Near the ground, the front and rear uprights of a folding chair's side frame need a tie that stops them racking when the sitter leans back. Heights are from the floor: the uprights are vertical 25 mm round tubes with axes 460 mm apart, each drilled 6.3 mm front to back at 73 and 93 mm. A 6 mm rivet goes through each hole, and a nylon saddle inside each end of the tie backs its wall against the upright. The worst case puts about 28 Nm into each joint, in the plane of the two uprights. The tie lies between the uprights, at least 10 mm off the floor and no higher than 105 mm, where the end of a folding leg sweeps past. It stands in wet grass and sand, and the chair is carried, so mass counts. 120,000 are needed a year.

The joint must carry a moment, so both holes in each upright have to be used. A straight level tube can't cover two holes 20 mm apart with metal to spare, so I make a shallow U whose ends turn up along the uprights.

It is 6061 tube, 22 x 1.5 mm. The bend radius is 44 mm, two diameters. The outer wall stretches 11 / 44 = 25 %, so the tube is bent soft, then solution-treated, quenched and aged to T6. Each end has 33 mm of straight, up to 103 mm. The lower hole's centre lies only 3 mm above the bend, so holes are pierced after bending.

The ends are notched to 25 mm diameter and wrap about a quarter of the upright. In the full tube 28 Nm gives 28,000 / 464 = 60 MPa. The notched end is the weak section, most of all at the lower hole. A 1.2 mm wall would leave a modulus of about 109 mm³ there. At 240 MPa I estimate that its edges would begin to yield near 26 Nm, 2 Nm short of the worst case. The 1.5 mm wall gives about 130 mm³ and 31 Nm, which a test must confirm. It costs about 25 g more per tie.

The thicker wall also narrows the bore. I ask the saddles' designer to make the part that goes into the tube 18.6 mm wide and 11 mm high, where a 1.2 mm wall would take 19.2 x 11.3 mm. The saddle's head and the rivets stay as they are.

The middle runs 15 mm clear of the floor, with a 3 mm drain hole underneath.

The part in OpenSCAD (millimetres):

```openscad
// Stretcher.

$fn = 96;

TUBE = 25;
STRETCHER_WALL = 1.5;  // at 1.2 the notched ends would yield at their lower holes
DEPTH = 460;
STRETCHER_D = 22;
STRETCHER_R = 44;
STRETCHER_Z = 26;
STRETCHER_END_Z = 103;
STRETCHER_RIVETS = [93, 73];
STAND = 12.5;
DRAIN = 3;  // under each stretcher
LOW_Z = 126;
RIVET = 6;
HOLE_PLAY = 0.3;
HOLE = RIVET + HOLE_PLAY;
STRETCHER_Y = STAND + (TUBE - STRETCHER_D) / 2;
eps = 0.01;

// Cutters for the rivet holes, from front to back through the tube that stands at y.
module drills(y, heights) {
    for (z = heights)
        translate([0, y, z])
            rotate([90, 0, 0])
                cylinder(d = HOLE, h = TUBE + 4, center = true);
}

// One upright end and its bend, at the front.
module bent_end(d, extra) {
    translate([0, STRETCHER_Y, STRETCHER_Z + STRETCHER_R - eps])
        cylinder(d = d, h = STRETCHER_END_Z - STRETCHER_Z - STRETCHER_R + eps + extra);
    translate([0, STRETCHER_Y + STRETCHER_R, STRETCHER_Z + STRETCHER_R])
        rotate([90, 0, 90])
            rotate(180)
                rotate_extrude(angle = 90)
                    translate([STRETCHER_R, 0])
                        circle(d = d);
}

// Solid rod along the stretcher's path, its ends longer by extra.
module stretcher_path(d, extra = 0) {
    bent_end(d, extra);
    translate([0, DEPTH, 0])
        mirror([0, 1, 0])
            bent_end(d, extra);
    translate([0, STRETCHER_Y + STRETCHER_R - eps, STRETCHER_Z])
        rotate([-90, 0, 0])
            cylinder(d = d, h = DEPTH - 2 * (STRETCHER_Y + STRETCHER_R) + 2 * eps);
}

module posts() {
    for (y = [0, DEPTH])
        translate([0, y, 0])
            cylinder(d = TUBE, h = LOW_Z);
}

module drain() {
    translate([0, DEPTH / 2, 0])
        cylinder(d = DRAIN, h = STRETCHER_Z);
}

module stretcher() {
    difference() {
        stretcher_path(STRETCHER_D);
        stretcher_path(STRETCHER_D - 2 * STRETCHER_WALL, extra = 1);
        posts();
        drills(STRETCHER_Y, STRETCHER_RIVETS);
        drills(DEPTH - STRETCHER_Y, STRETCHER_RIVETS);
        drain();
    }
}

stretcher();
```
